In a vibratory feeder, packs of leaf springs are held at each end by one screw. This piece lies between the screw's head and the outermost leaf.

- Screw: M8 socket head, head 13 mm across, tightened to 35 Nm, which pulls about 22 kN.
- Leaf: 18 mm wide, 1.3 thick, hardened. On its other side it is backed by a disc 18 mm across, and both sides must be gripped over the same area, so that the leaf bends from one line.
- A wall stands 10 mm from the screw's axis.
- The screw has 6 mm of length to spare for this piece.
- The joint sees about 15 Nm about the screw's axis, reversing 108 times a second, and must hold by friction.
- Indoors, dry.
- 2,400 a year.

A standard thin washer would dish under a 13 mm head and leave the rim of the 18 mm area slack. This one is 4 mm thick. If the force spreads at 45°, it reaches 6.5 + 4 = 10.5 mm radius at the leaf, beyond the 9 mm edge, so the whole face presses.

Outside diameter is 18, matching the disc behind the leaf and clearing the wall by 1 mm. The bore is 8.5 for the M8 screw. The annulus is 198 mm², so 22 kN presses on the leaf at about 110 MPa.

It is turned from free-cutting steel bar, which suits a plain ring in this number and gives flat, parallel faces. A 0.5 mm chamfer breaks the outer edge on the head side only; the leaf side keeps its full width. Tumbling takes off the burrs, and zinc keeps off rust.

The part in FreeCAD (millimetres):

```python
"""Clamp washer."""

import FreeCAD as App
import Part
from FreeCAD import Vector

CLEAR = {3: 3.4, 4: 4.5, 5: 5.5, 6: 6.6, 8: 8.5, 10: 11}
TOP_EDGE = 0.5
LEAF_W = 18
WASHER_T = 4


def ring(outer, bore, height):
    return Part.makeCylinder(outer / 2, height).cut(Part.makeCylinder(bore / 2, height))


washer = ring(LEAF_W, CLEAR[8], WASHER_T)
top_edges = [e for e in washer.Edges if e.CenterOfMass.z > WASHER_T - 0.01]
outer_edge = max(top_edges, key=lambda e: e.Length)
washer = washer.makeChamfer(TOP_EDGE, [outer_edge])

result = washer
Part.show(result)
```
